Our carrier's battery slides in and out from the rear, and needs a seat that stops it in the right place. Datum: the middle of the pack's underside, x forward.

The pack is 115 long, 380 wide and 130 high, and weighs 11 kg. Its upright edges are rounded to 8 mm. It rests on two rubber pads, each 96 long, 40 wide and 4 mm thick, with their middles at x 5 and 110 mm to either side. A 25 mm strap at x 11 passes round its ends and under the seat. The box's floor is 27 mm below the datum. Its front wall starts from the floor at x 40 and leans forward, 50 degrees from the horizontal. Both are 2 mm steel and can be welded to.

Allow for jolts of 3 g, some 330 N down, and 50 N forward in a hard stop. Nothing may stand in the pack's way from behind. Inside a closed box; 100 a year.

The seat is one blank of 2 mm DC01: a deck 4 mm below the pack for the pads, a leg folded down at the rear, and stops folded up. The leg stands on the floor at x -49, and the front fold rests on the slanting wall, so no separate feet are needed.

Leg and fold bear 107 mm apart, and the pads press on 96 mm of that, so 330 N gives 330 x (107 / 4 - 96 / 8) = 4.9 N m. Even if only the 80 mm of deck width under the two pads bore it, that makes 91 MPa, and DC01 may yield from 140 MPa.

The front stop reaches 24 mm up the pack and stands 0.3 mm ahead of it. Two stops on each side leave 1.5 mm of play, and the pack's rounded edges lead it in between them, so it can be pushed in without aiming. The strap runs between them, with 4.5 mm to each. The rear edge has nothing above the deck. The stops' upper corners are rounded to 4 mm.

CAD program (build123d, mm):

```python
"""Battery saddle. Cradle with a front stop and four side stops. It stands on a leg behind, and its front fold lies on the slant;
the origin is the middle of the pack's underside"""

from math import cos, radians, sin
from build123d import *

SKIN_T = 2
HOUSING_REAR = -542
HOUSING_FLOOR = 223
FLOOR_L = 106
SLANT_ANGLE = 50
BATTERY_X, BATTERY_Z, BATTERY_SIZE = -477, 252, (115, 380, 130)
SADDLE_LEG_X, SADDLE_STOP_H, SADDLE_PLAY, SIDE_STOPS = -49, 24, 1.5, ((-41, -6), (28, 50))  # from the middle of the pack's underside
PAD_SIZE = (96, 40, 4)
TOE = (HOUSING_REAR + FLOOR_L, HOUSING_FLOOR)


def shifted(points, d):
    """The polyline that runs d to the left of the given one."""
    ways = [(Vector(b) - Vector(a)).normalized() for a, b in zip(points, points[1:])]
    lefts = [Vector(-w.Y, w.X) for w in (ways[0], *ways, ways[-1])]
    return [tuple(Vector(p) + (a + b) * (d / (1 + a.dot(b))))[:2] for p, a, b in zip(points, lefts, lefts[1:])]


def nearest(sketch, point):
    return sketch.vertices().sort_by_distance((*point, 0))[0]


def folded(points, t, r, plane):
    """Section of a folded sheet that lies to the left of the points, with inside radius r."""
    other = shifted(points, t)
    with BuildSketch(plane) as section:
        Polygon(*points, *other[::-1], align=None)
        for a, b, c, inner in zip(points, points[1:], points[2:], other[1:]):
            left = (Vector(b) - Vector(a)).cross(Vector(c) - Vector(b)).Z > 0
            fillet(nearest(section, inner), r if left else r + t)
            fillet(nearest(section, b), r + t if left else r)
    return section.sketch


DECK = -PAD_SIZE[2]
SADDLE_HALF = BATTERY_SIZE[1] / 2 + SADDLE_PLAY

slant = radians(SLANT_ANGLE)
stop = TOE[0] + ((BATTERY_Z + DECK + SKIN_T - TOE[1]) * cos(slant) - 3 * SKIN_T) / sin(slant) + SKIN_T - BATTERY_X
section = [(stop, SADDLE_STOP_H), (stop, DECK), (SADDLE_LEG_X, DECK), (SADDLE_LEG_X, HOUSING_FLOOR + SKIN_T - BATTERY_Z)]
sides = [(SADDLE_HALF, SADDLE_STOP_H), (SADDLE_HALF, DECK), (-SADDLE_HALF, DECK), (-SADDLE_HALF, SADDLE_STOP_H)]
with BuildPart() as saddle:
    extrude(folded(section, SKIN_T, SKIN_T, Plane.XZ), SADDLE_HALF - SKIN_T, both=True)
    for rear, front in SIDE_STOPS:
        extrude(folded(sides, SKIN_T, SKIN_T, Plane.YZ.offset(rear)), front - rear, dir=(1, 0, 0))
    fillet([e for e in saddle.edges().group_by(Axis.Z)[-1] if abs(e.length - SKIN_T) < 0.01], 4)

result = saddle.part
```
